You have the right half of a robot's split rear gearbox. Datum: the differential's axis at the robot's middle; x right, y forward, z up. The halves part at x 4.

- Axes (y, z): idler (−7.44, 25.95), top shaft (−23.04, 25.95), motor (−45.90, 11.11).
- Gears: x −0.5 to 7.5; tips 37.2 (differential), 19.2 (idler), 14.4 mm (top shaft).
- Bearings: 10 × 15 × 4 from x 11.5; 5 × 11 × 4 from x 8. The idler's 5 mm pin ends at x 12.5.
- Motor: 35.8 mm can, face at x 17, 13 mm pilot, two M3 holes 25 mm apart, ±0.5 mm of mesh adjustment.
- Top shaft, outside: clutch plate with a 14 mm hub from x 15 and a 32 mm disc from x 18, 46 mm spur from x 21.
- Half shaft, on the differential's axis: 12 mm yoke hub from x 17, 14 mm fork from x 22.7.
- Arm: 3 mm hinge pin along y at x 30, z −17; ears 24.4 mm apart.
- Tub and rear tower: ahead of y 10.9 and above z 2 they leave an opening of x ±14.3, up to z 21. One screw from the tub into the front, y 22, at x 10, z 15.
- Skid: screws into the underside, z −22, at x 20, y ±6.

Teeth push with 152 N. Greased, dusty. 20 yearly.

Three shafts, a motor and a hinge meet here, and twenty a year rule out a mould, so the half is sintered in PA12. Printed holes can't hold gear centres, so the seats for all three shafts and the two dowel holes are milled in one set-up. The bearing seats are 0.03 mm small for a light press.

- **Gear rooms:** 0.7 mm round the tips, 2.3 mm walls, but only 1.15 mm between the top gear's room and the motor's. They keep grease in and dust out.
- **Top shaft:** 2.4 mm of wall stands between its bearing and the clutch's room, bored out to touch only the outer ring.
- **Motor wall:** 3 mm thick, ending at x 20, 1 mm short of the spur. The motor swings on its lower screw while the upper one slides in a slot, which sets the mesh.
- **Guard:** a 56 mm disc round the clutch, ribbed on its back.
- **Hinge lug:** 24 mm long, 0.2 mm free at each ear.
- **Closing:** seven tapping screws; the dowels locate.

CAD program (build123d, mm):

```python
"""Right gearbox half. Here z counts from the ground, so the differential's axis lies at z 80; x and y are the brief's."""

import math
from types import SimpleNamespace
from build123d import *

TYRE_D = 120
AXLE_Z = TYRE_D / 2
SIDES = (1, -1)  # right, left
LEAD_IN = 0.4
PILOT, CLEAR = 2.3, 3.3  # holes for ST2.9 tapping screws
PIN_HOLE = 3.2
SHAFT_D = 5
BEARING = (SHAFT_D, 11, 4)  # MR115: bore, outside, width
DIFF_BEARING = (10, 15, 4)  # 6700
SEAT_GRIP, END_FLOAT = 0.03, 0.15  # a machined nylon seat is this much small; every bearing in one also lies between two stops
RING_ROOM = BEARING[1] - 1.6  # the bore of a shoulder that touches only the outer ring
ARM_BOSS_D = 8
REAR = SimpleNamespace(
    name="rear", frame=Pos(0, 0, AXLE_Z),
    pivot=(30, 3), hub_pin=(115, -13.5), link_in=(30, 31), link_out=(112, 16), link_plane=8.2,
    damper_top=(49, 90), damper_plane=26, damper_on_arm=57, stroke=28.5, nose=60, bolt=16,
    inner_ears=(-21, 21), inner_lug=(-12, 12), outer_ears=(-15.2, 13), outer_lug=(-7.5, 7.5), outer_fork=32, pocket_front=36.2, arm_t=7.5,
    wire=1.7, coils=8.5, spring_preload=7.7)  # 2.7 N/mm; a wheel bears 12 N as drawn, 34 N with the payload, 51 N at the bump rubber
FINE_MODULE, CASE_MODULE = 0.5, 0.6
PINION_TEETH, SPUR_TEETH = 19, 90
TOP_TEETH, IDLER_TEETH, RING_TEETH = 22, 30, 60
IDLER_BEARING_DEG, TOP_BEARING_DEG, MOTOR_BEARING_DEG = 106, 180, 213  # direction of each axis from the one before


def polar(radius, degrees, centre=(0, 0)):
    return (centre[0] + radius * math.cos(math.radians(degrees)), centre[1] + radius * math.sin(math.radians(degrees)))


DIFF = (0, 80)
IDLER = polar(CASE_MODULE * (RING_TEETH + IDLER_TEETH) / 2, IDLER_BEARING_DEG, DIFF)
TOP = polar(CASE_MODULE * (IDLER_TEETH + TOP_TEETH) / 2, TOP_BEARING_DEG, IDLER)
MOTOR = polar(FINE_MODULE * (SPUR_TEETH + PINION_TEETH) / 2, MOTOR_BEARING_DEG, TOP)
GEAR_X = (-0.5, 7.5)
TOP_BEARINGS_X = (-5, 8)
SLIPPER_X = (15, 20.5)
SLIPPER_D = 32
IDLER_RIB = 0.6
MOTOR_D = 35.8
MOTOR_FACE_X = 17
MOTOR_PILOT_D = 13
MOTOR_HOLE_PITCH = 25
MESH_PLAY, MESH_SHIFT = 0.5, 0.2  # the motor swings on one screw, this far either side of a place this much further out, to set the backlash
DIFF_D = 33
DIFF_BEARING_X = 11.5
SPLIT_X, CASE_X, MOTOR_HOUSING_X, GUARD_X = 4, (-8, 12), (-11.5, 20), (12, 20)
DIFF_HOUSING_X, DIFF_BOSS_X, GUARD_D = 14, 17, 56
GEARBOX_FLOOR, GEARBOX_FRONT, GEARBOX_SHOULDER = 58, 22, 100
CASE_WALL, TIP_ROOM, CASE_BOSS_D = 2.3, 0.7, 7
IDLER_PIN_X = (-5.5, 12.5)
CASE_SCREWS_TOP = [(-20, 116.5), (2, 115.5)]
CASE_SCREWS_MOTOR = [(-36, 111), (-67.5, 95), (-65.5, 81)]
CASE_SCREWS_LOW = [(17.5, 62.5), (-18.5, 62.5)]
CASE_DOWELS, CASE_DOWEL = [(-28, 72), (17.5, 95)], (3, 6)  # places; diameter, length
GEARBOX_SCREWS = [(-7, 95), (10, 95)]  # (x, z), from the tub
SKID_SCREWS = [(side * x, y) for side in SIDES for x, y in ((20, -6), (20, 6), (14, 32))]
SKID_W = 52
FORK_D = 14
YOKE_HUB_D = 12
CUT = Mode.SUBTRACT
X, Y, Z = Vector(1, 0, 0), Vector(0, 1, 0), Vector(0, 0, 1)


def both(half):
    return (-half, half)


def about(middle, size):
    return (middle - size / 2, middle + size / 2)


def block(xs, ys, zs, mode=Mode.ADD):
    """A box between its faces."""
    with Locations((sum(xs) / 2, sum(ys) / 2, sum(zs) / 2)):
        Box(abs(xs[1] - xs[0]), abs(ys[1] - ys[0]), abs(zs[1] - zs[0]), mode=mode)


def barrel(axis, span, d, *places, mode=Mode.ADD):
    """Bosses or bores along "x", "y" or "z"; a place gives the other two coordinates in the order x, y, z."""
    mid = sum(span) / 2
    points = [{"x": (mid, u, v), "y": (u, mid, v), "z": (u, v, mid)}[axis] for u, v in places or [(0, 0)]]
    with Locations(*points):
        Cylinder(d / 2, abs(span[1] - span[0]), rotation={"x": (0, 90, 0), "y": (90, 0, 0), "z": (0, 0, 0)}[axis], mode=mode)


def bore(axis, span, d, *places):
    barrel(axis, span, d, *places, mode=CUT)


def seat(axis, span, d, *places):
    """A bore with a lead-in at the first end of its span."""
    bore(axis, span, d, *places)
    way = {"x": X, "y": Y, "z": Z}[axis] * math.copysign(1, span[1] - span[0])
    mouths = [{"x": (span[0], u, v), "y": (u, span[0], v), "z": (u, v, span[0])}[axis] for u, v in places or [(0, 0)]]
    with Locations(*[Plane(mouth, z_dir=way) for mouth in mouths]):
        Cone(d / 2 + LEAD_IN, d / 2, LEAD_IN, align=(Align.CENTER, Align.CENTER, Align.MIN), mode=CUT)


def outline(points, radius=0, discs=()):
    """A sketch: a polygon with rounded corners, joined with discs (centre, diameter)."""
    area = sum(a[0] * b[1] - b[0] * a[1] for a, b in zip(points, [*points[1:], points[0]]))
    with BuildSketch() as sketch:
        Polygon(*(points if area > 0 else points[::-1]), align=None)
        if radius:
            fillet(sketch.vertices(), radius)
        for centre, d in discs:
            with Locations(centre):
                Circle(d / 2)
    return sketch.sketch


def prism(axis, span, sketch, mode=Mode.ADD, frame=Location()):
    """Extrudes a sketch along an axis; it is drawn in the other two coordinates, in the order x, y, z."""
    low, high = sorted(span)
    plane = {"x": Plane.YZ.offset(low), "y": Plane.XZ.offset(-high), "z": Plane.XY.offset(low)}[axis]
    extrude(frame * plane.location * sketch, amount=high - low, mode=mode)


def tip_d(module, teeth):
    return module * (teeth + 2)


def hinge_lugs(end, root, sides=SIDES):
    """The lugs that the lower arms hinge on, in the axle's frame."""
    x, w = end.pivot
    for side in sides:
        block((side * root, side * x), end.inner_lug, about(w, ARM_BOSS_D))
        barrel("y", end.inner_lug, ARM_BOSS_D, (side * x, w))
        bore("y", end.inner_lug, PIN_HOLE, (side * x, w))


def room_d(module, teeth):
    return tip_d(module, teeth) + 2 * TIP_ROOM


def gearbox_seats(side):
    """What is machined in a half: span from mouth to floor, diameter and place. The left half gives the end float;
    the idler's pin and the dowels are pressed into the right half, and slip into the left."""
    right = side > 0
    floor = lambda x: x - END_FLOAT * (not right)
    idler_boss = sum(GEAR_X) / 2 + side * (IDLER_RIB / 2 + BEARING[2] + 0.1)
    return {"differential": ((side * DIFF_BEARING_X, floor(side * (DIFF_BEARING_X + DIFF_BEARING[2]))), DIFF_BEARING[1] - SEAT_GRIP, DIFF),
            "top shaft": ((GEAR_X[right] + side * TIP_ROOM, floor(TOP_BEARINGS_X[right] + BEARING[2] * right)), BEARING[1] - SEAT_GRIP, TOP),
            "idler": ((idler_boss, floor(IDLER_PIN_X[right])), SHAFT_D - side * SEAT_GRIP, IDLER),
            **{f"dowel {k}": ((SPLIT_X, floor(SPLIT_X + side * CASE_DOWEL[1] / 2)), CASE_DOWEL[0] - side * SEAT_GRIP, at) for k, at in enumerate(CASE_DOWELS, 1)}}


def motor_screws():
    return [polar(MOTOR_HOLE_PITCH / 2, MOTOR_BEARING_DEG + way * 90, MOTOR) for way in SIDES]


side = 1

left = side < 0
reach = lambda span: (SPLIT_X, span[side > 0])
walled = lambda teeth: room_d(CASE_MODULE, teeth) + 2 * CASE_WALL
bosses = lambda screws: [(at, CASE_BOSS_D) for at in screws]
gears = outline([DIFF, (8, GEARBOX_SHOULDER), CASE_SCREWS_TOP[1], CASE_SCREWS_TOP[0], CASE_SCREWS_MOTOR[0], MOTOR],
                discs=[(IDLER, walled(IDLER_TEETH)), (TOP, walled(TOP_TEETH)), *bosses(CASE_SCREWS_TOP)])
housing = outline([(-GEARBOX_FRONT, GEARBOX_FLOOR), (GEARBOX_FRONT, GEARBOX_FLOOR), (GEARBOX_FRONT, GEARBOX_SHOULDER), (0, GEARBOX_SHOULDER), (-GEARBOX_FRONT, DIFF[1])],
                  discs=[(DIFF, walled(RING_TEETH))])
cradle = outline([(-71, 95), (-69.5, 77), (-58, 71), (-20, 66), (-20, 90), MOTOR, (-62, 103)],
                 discs=[(MOTOR, MOTOR_D + 6), *bosses(CASE_SCREWS_MOTOR)])
screws = CASE_SCREWS_TOP + CASE_SCREWS_MOTOR + CASE_SCREWS_LOW
inside, motor_room = (GEAR_X[0] - TIP_ROOM, GEAR_X[1] + TIP_ROOM), polar(MESH_SHIFT, MOTOR_BEARING_DEG, MOTOR)
seats = gearbox_seats(side)
floor, boss = seats["top shaft"][0][1], seats["idler"][0][0]
with BuildPart() as half:
    prism("x", reach(CASE_X), gears)
    prism("x", reach(both(DIFF_HOUSING_X)), housing)
    prism("x", reach(MOTOR_HOUSING_X), cradle)
    barrel("x", reach(both(DIFF_BOSS_X)), DIFF_BEARING[1] + 6, DIFF)
    block((side * DIFF_HOUSING_X, side * (SKID_W / 2 - 1)), REAR.inner_lug, (GEARBOX_FLOOR, GEARBOX_FLOOR + 9))
    with Locations(REAR.frame):
        hinge_lugs(REAR, SKID_W / 2 - 2, [side])
    if not left:
        # the guard behind the spur gear, ribbed on its back
        barrel("x", GUARD_X, GUARD_D, TOP)
        for start in (32, 62, 92, 122):
            rib_bay = [polar(r, start + turn, TOP) for r, turn in ((20, 0), (26, 0), (26.2, 12), (26, 24), (20, 24))]
            prism("x", (GUARD_X[0], GUARD_X[1] - 2), outline(rib_bay, 0.8), CUT)
        bore("x", (SLIPPER_X[0] - 0.6, GUARD_X[1]), SLIPPER_D + 2, TOP)
        bore("x", (DIFF_BOSS_X, GUARD_X[1]), FORK_D + 1, DIFF)
        # the motor swings on its lower screw; the upper one stands in a slot
        pivot, sliding = motor_screws()
        seat("x", (MOTOR_FACE_X, GUARD_X[1]), MOTOR_PILOT_D + 2 * MESH_PLAY, motor_room)
        bore("x", (MOTOR_FACE_X, GUARD_X[1]), CLEAR, pivot)
        with BuildSketch(Plane.YZ.offset(MOTOR_FACE_X)):
            with Locations(polar(2 * MESH_SHIFT, MOTOR_BEARING_DEG, sliding)):
                SlotCenterToCenter(4 * MESH_PLAY, CLEAR, rotation=MOTOR_BEARING_DEG)
        extrude(amount=GUARD_X[1] - MOTOR_FACE_X, mode=CUT)
    # rooms for the gears and seats for their bearings
    bore("x", (MOTOR_HOUSING_X[0], MOTOR_FACE_X), MOTOR_D + 2 * MESH_PLAY, motor_room)
    bore("x", both(DIFF_BEARING_X), DIFF_D + 2 * TIP_ROOM, DIFF)
    for centre, teeth in ((DIFF, RING_TEETH), (IDLER, IDLER_TEETH), (TOP, TOP_TEETH)):
        bore("x", inside, room_d(CASE_MODULE, teeth), centre)
    bore("x", both(DIFF_BOSS_X), YOKE_HUB_D + 1.4, DIFF)
    bore("x", (floor, floor - 1 if left else GUARD_X[1]), RING_ROOM, TOP)
    barrel("x", (inside[side > 0], boss), SHAFT_D + 3, IDLER)
    for span, d, at in seats.values():
        seat("x", span, d, at)
    # seven screws close the case; two dowels, in holes that are cut with the seats, locate its halves
    if left:
        bore("x", (-DIFF_BOSS_X, SPLIT_X), CLEAR, *screws)
    else:
        bore("x", (SPLIT_X, DIFF_HOUSING_X + 0.5), PILOT, *screws)
    bore("y", (GEARBOX_FRONT - 10, GEARBOX_FRONT), PILOT, *[at for at in GEARBOX_SCREWS if side * at[0] > 0])
    bore("z", (GEARBOX_FLOOR, GEARBOX_FLOOR + 9), PILOT, *[at for at in SKID_SCREWS if at[1] < GEARBOX_FRONT and side * at[0] > 0])

result = half.part
```
